This is the core of a fingertip on a child's prosthetic hand. Origin at the joint's pin, X to the tip, Z to the finger's back.

It is carried by a steel bracket 5.9 mm wide, whose shank reaches X 17.7 between Z −2.7 and 4.2 and has 2 mm cross holes at X 9.5 and 15.5. The finger's first link ends in a barrel of 5.1 mm radius about the pin and swings 75° below. A 0.8 mm cord comes from that link at Z −3.8 and ends in your part. It carries 62 N in a firm pinch and 143 N at worst, and must be drawn up again when it has settled. Over the core goes a removable rubber cap, moulded 1.15 mm thick, at most 12.8 mm wide outside and 36.4 mm long from the pin. Its inside is 0.25 mm a side smaller than the core, on which it is stretched; it needs something more to hold it on.

Used wet. 600 a year.

Under a thin cap the core is only 11 mm wide, yet it has to hold a bracket, a cord and its clamp. Printed PA12 allows all those cuts without tooling.

The bracket lies in a slot 6.3 mm wide, which leaves walls of about 2 mm. It hangs on two pins in reamed holes and stays clear of the slot's floor, so the printed surface doesn't decide its angle. The end is hollowed to 5.6 mm radius, half a millimetre clear of the link's barrel.

The cord enters over a lip of 2.4 mm radius, three times its own thickness, so that it doesn't fray at the bend. Then it takes two turns round the second pin, which leave about a third of the pull, under 50 N at worst. An M2 screw in a heat-set insert at X 21.6 clamps the tail. It lies beneath the cap, so it can be reached for tightening. A groove 2 mm wide and 0.4 mm deep round the core takes a bead of the cap.

The part in build123d (millimetres):

```python
"""Finger tip."""

import math
from functools import cache
from build123d import *

END_R = 5.1
JOINT_GAP = 0.5
FINGER_CAP = [(2.2, -6, 6, -5.6, 5.9, 2.5), (9, -6.4, 6.4, -6.4, 6.1, 2.5), (15, -6, 6, -6.2, 5.7, 2.4), (20.5, -5.7, 5.7, -5.7, 5.2, 2.3),
              (26, -5.9, 5.9, -7.4, 4.1, 2.3), (30, -5.7, 5.7, -8.3, 2.9, 2.2)]
LITTLE_CAP = [(2.2, -5.7, 5.7, -5.5, 5.8, 2.5), (9, -6, 6, -6.1, 5.9, 2.5), (15, -5.9, 5.9, -6, 5.5, 2.4), (19, -5.4, 5.4, -5.6, 5.1, 2.3),
              (24, -5.6, 5.6, -6.6, 4.4, 2.3), (28, -5.3, 5.3, -7, 3.4, 2.2)]
THUMB_CAP = [(2.6, -7.5, 7.5, -6.4, 7, 2.5), (9, -8, 8, -7, 7.2, 2.5), (15, -7.7, 7.7, -7.1, 6.9, 2.6), (20, -7.6, 7.6, -6.1, 6.7, 2.7),
             (24, -7.6, 7.6, -4.8, 6.5, 2.8), (28, -7.3, 7.3, -3.4, 6.2, 2.7)]
FINGER_DOME, THUMB_DOME, CAP_NOTCH = 6.5, 6, 6
CAP_WALL = 0.9
CAP_BEAD = (24.5, 2, 0.4)  # place, width and height of the bead that holds a cap in its tip's groove
THUMB_R = 6
SLOT_WIDTH = 6.4
CLEVIS_WIDTH = 5.9
SHANK_LOW = -2.7
TAIL_R = 2.2
ANCHOR = 9.5
ANCHOR_PITCH = 6
PIN_D, GROOVED_D = 2, 2.06
MIDDLE_CORD = -3.8
CORD_HOLE_D = 1.6
CORD_WAY = 1.8
LIP_R = 2.4
TIP_LIP = 5.4
THUMB_LIP = 8.3
CLAMP_X = 21.6
CLAMP_Z = 0.6
CLAMP_D = 4.3
FINGER_CORD = 0.8
LEAD = 0.3  # chamfer at the mouth of a seat
PLAY = 0.3  # room at a printed face, more than its tolerance of 0.25


def polar(radius, angle):
    return radius * math.cos(math.radians(angle)), radius * math.sin(math.radians(angle))


def facing(origin, z_dir, x_dir=None):
    return Plane(origin, x_dir=x_dir, z_dir=z_dir).location


def even(rows, count):
    """Rows at even steps, on curves that pass through the given ones and never overshoot them."""
    steps = [math.hypot(b[0] - a[0], max(abs(v - u) for u, v in zip(a[1:5], b[1:5]))) for a, b in zip(rows, rows[1:])]
    rates = [[(v - u) / h for u, v in zip(a, b)] for a, b, h in zip(rows, rows[1:], steps)]
    slopes = [rates[0], *([2 * p * q / (p + q) if p * q > 0 else 0 for p, q in zip(a, b)] for a, b in zip(rates, rates[1:])), rates[-1]]
    out = []
    for i in range(count):
        s, k = i * sum(steps) / (count - 1), 0
        while k < len(steps) - 1 and s > steps[k]:
            s, k = s - steps[k], k + 1
        t, h = s / steps[k], steps[k]
        out.append([(1 + 2 * t) * (1 - t) ** 2 * a + t * (1 - t) ** 2 * h * p + t * t * (3 - 2 * t) * b + t * t * (t - 1) * h * q
                    for a, b, p, q in zip(rows[k], rows[k + 1], slopes[k], slopes[k + 1])])
    return out


def on_section(row, turn):
    """The point of a row's section at turn degrees from its bottom, toward +Y."""
    x, y0, y1, z0, z1, n = row[:6]
    mid = row[6] if len(row) > 6 else (z0 + z1) / 2
    up, side = polar(1, 180 - turn)
    r = (abs(side) ** n + abs(up) ** n) ** (-1 / n)
    return Vector(x, (y0 + y1) / 2 + (y1 - y0) / 2 * r * side, mid + (z1 - mid if up > 0 else mid - z0) * r * up)


def body(rows, sections=18, points=20, sculpt=lambda point, turn: point, seam=200):
    """A smooth solid along X through the rows; sculpt moves the points of its surface."""
    turns = [(seam + 360 * k / points) % 360 for k in range(points)]
    loops = [[sculpt(on_section(row, turn), turn) for turn in turns] for row in even(rows, sections)]
    return Solid.make_loft([Wire(Edge.make_spline(loop, periodic=True, parameters=list(range(points + 1)))) for loop in loops])


def inset(rows, wall):
    return [(r[0], r[1] + wall, r[2] - wall, r[3] + wall, r[4] - wall, *r[5:]) for r in rows]


def rounded(row, depth, taper=1, sink=0):
    """Rows that close an end over depth: a dome, or with less taper a barrel about Y."""
    x, y0, y1, z0, z1 = row[:5]
    y, z, out = (y0 + y1) / 2, (z0 + z1) / 2, []
    for angle in (25, 45, 65, 80):
        high, along = polar(1, angle)
        wide = 1 - taper * (1 - high)
        low = z - sink * along
        out.append((x + depth * along, y + (y0 - y) * wide, y + (y1 - y) * wide, low + (z0 - z) * high, low + (z1 - z) * high, *row[5:]))
    return out


def rod(start, end, d, mode=Mode.ADD):
    """A cylinder from one point to another, on the part being built."""
    start, end = Vector(start), Vector(end)
    add(Solid.make_cylinder(d / 2, (end - start).length, Plane(start, z_dir=end - start)), mode=mode)


def bore(start, end, d):
    rod(start, end, d, Mode.SUBTRACT)


def seat(mouth, end, d, stock=0):
    """A bore with a lead-in at its mouth; stock is left a side in the print, for the reamer."""
    r, along = d / 2, Vector(end) - Vector(mouth)
    profile = [(0, -LEAD), (r + 2 * LEAD, -LEAD), (r - stock, LEAD + stock), (r - stock, along.length), (0, along.length)]
    add(facing(mouth, along) * turned(profile), mode=Mode.SUBTRACT)


def block(low, high, mode=Mode.ADD, frame=Location()):
    """A box between two corners, on the part being built."""
    add(frame * Solid.make_box(*(Vector(high) - Vector(low)), Plane(low)), mode=mode)


def pocket(low, high, frame=Location()):
    block(low, high, Mode.SUBTRACT, frame)


def turned(profile):
    """A solid of revolution about Z, from (radius, z) corners."""
    with BuildPart() as part:
        with BuildSketch(Plane.XZ):
            Polygon(*profile, align=None)
        revolve(axis=Axis.Z)
    return part.part


CLEVIS_SLOT = CLEVIS_WIDTH / 2 + 0.2
TAIL = ANCHOR + ANCHOR_PITCH + TAIL_R


def anchors(rise):
    """The two cross holes of the clevis, which is the steel bracket; rise is an angle that would lift the second, and is 0 here."""
    x, z = polar(ANCHOR_PITCH, rise)
    return [(ANCHOR, 0), (ANCHOR + x, z)]


def cord_way(frame, nose, cord, end, height=CORD_HOLE_D):
    """Cuts the cord's way from a hinge's pin along the frame's X: over a round lip, then straight to the (x, z) of its end."""
    crest, floor, x, z = nose + LIP_R, cord - FINGER_CORD / 2, end[0], end[1] - FINGER_CORD / 2
    with BuildSketch(Plane(frame * Plane.XZ.location)) as channel:
        with BuildLine():
            Polyline((nose, floor - LIP_R), (nose, -14), (-6, -14), (-6, floor + height), (crest, floor + height), (x, z + height), (x, z), (crest, floor))
            RadiusArc((crest, floor), (nose, floor - LIP_R), -LIP_R)
        make_face()
    extrude(channel.sketch, amount=CORD_WAY / 2, both=True, mode=Mode.SUBTRACT)


def pin_hole(skin, x, z=0, stock=0, floor=-12):
    """A hole across the tip for a grooved pin, which is pressed in from +Y; its floor lies beyond the part, so it goes right through."""
    mouth = max(point.Y for point, _ in skin.find_intersection_points(Axis((x, 0, z), (0, 1, 0))))
    seat((x, mouth + 0.1, z), (x, floor, z), PIN_D, stock)


TIPS = {"finger": (FINGER_CAP, FINGER_DOME, 0.2, END_R, TIP_LIP), "little": (LITTLE_CAP, FINGER_DOME - 1, 0.2, END_R, TIP_LIP),
        "thumb": (THUMB_CAP, THUMB_DOME, -0.15, THUMB_R, THUMB_LIP)}
CAPSTAN_X, CAPSTAN_R = ANCHOR + ANCHOR_PITCH, (GROOVED_D + FINGER_CORD) / 2


@cache
def tip_body(kind, wall):
    """A fingertip, wall under its skin."""
    rows, dome, sink = TIPS[kind][:3]
    rows = inset([(rows[0][0] - bool(wall), *rows[0][1:]), *rows[1:]], wall)
    return body(rows + rounded(rows[-1], dome - wall, sink=sink * (dome - wall)), 24, 16, seam=11)


@cache
def tip_core(kind, wall):
    """What lies under a cap, with the groove for its bead."""
    x, width, depth = CAP_BEAD
    with BuildPart() as groove:
        block((x, -12, -12), (x + width, 12, 12))
        add(tip_body(kind, wall + depth), mode=Mode.SUBTRACT)
    return tip_body(kind, wall) - groove.part


@cache
def tip_hollow(kind):
    """What a fingertip gives up to the link's barrel, to the clevis's web and to the cord."""
    barrel, nose = TIPS[kind][3:]
    r, half = barrel + JOINT_GAP, (SLOT_WIDTH if kind == "thumb" else CORD_WAY + 0.8) / 2
    x, z = polar(r, -10)
    with BuildPart() as hollow:
        with BuildSketch(Plane.XZ):
            Circle(r)
            Polygon((x, z), (0, 0), (0, -12), (x - (12 + z) * math.tan(math.radians(10)), -12), align=None)
        extrude(amount=12, both=True)
        block((0, -SLOT_WIDTH / 2, 0), (CAP_NOTCH, SLOT_WIDTH / 2, 12))
        block((0, -half, -12), (nose + LEAD, half, 0))
    return hollow.part


def clevis_seat(frame, length):
    """Cuts the slot for a clevis's shank, which hangs on its two pins clear of the floor."""
    pocket((0, -CLEVIS_SLOT, SHANK_LOW - PLAY), (length, CLEVIS_SLOT, 16), frame)


kind = "finger"
stock = 0  # draws the finished part; the print is made with 0.3 a side in the pin holes, which are then reamed to 2 mm

with BuildPart() as tip:
    add(tip_core(kind, CAP_WALL))
    for hole in anchors(0):
        pin_hole(tip.part, *hole, stock)
    add(tip_hollow(kind), mode=Mode.SUBTRACT)
    clevis_seat(Location(), TAIL + PLAY)
    cord_way(Location(), TIPS[kind][4], MIDDLE_CORD, (CAPSTAN_X, -CAPSTAN_R), 2)
    # The cord's way on to its clamp, the room for that screw's head, and the seat of its M2 heat-set insert
    pocket((TAIL, -CORD_WAY / 2, CLAMP_Z), (CLAMP_X, CORD_WAY / 2, 10))
    bore((CLAMP_X, 0, CLAMP_Z), (CLAMP_X, 0, 10), CLAMP_D)
    seat((CLAMP_X, 0, CLAMP_Z), (CLAMP_X, 0, CLAMP_Z - 3), 3)
    bore((CLAMP_X, 0, CLAMP_Z), (CLAMP_X, 0, CLAMP_Z - 4.3), 2.2)

result = tip.part
```
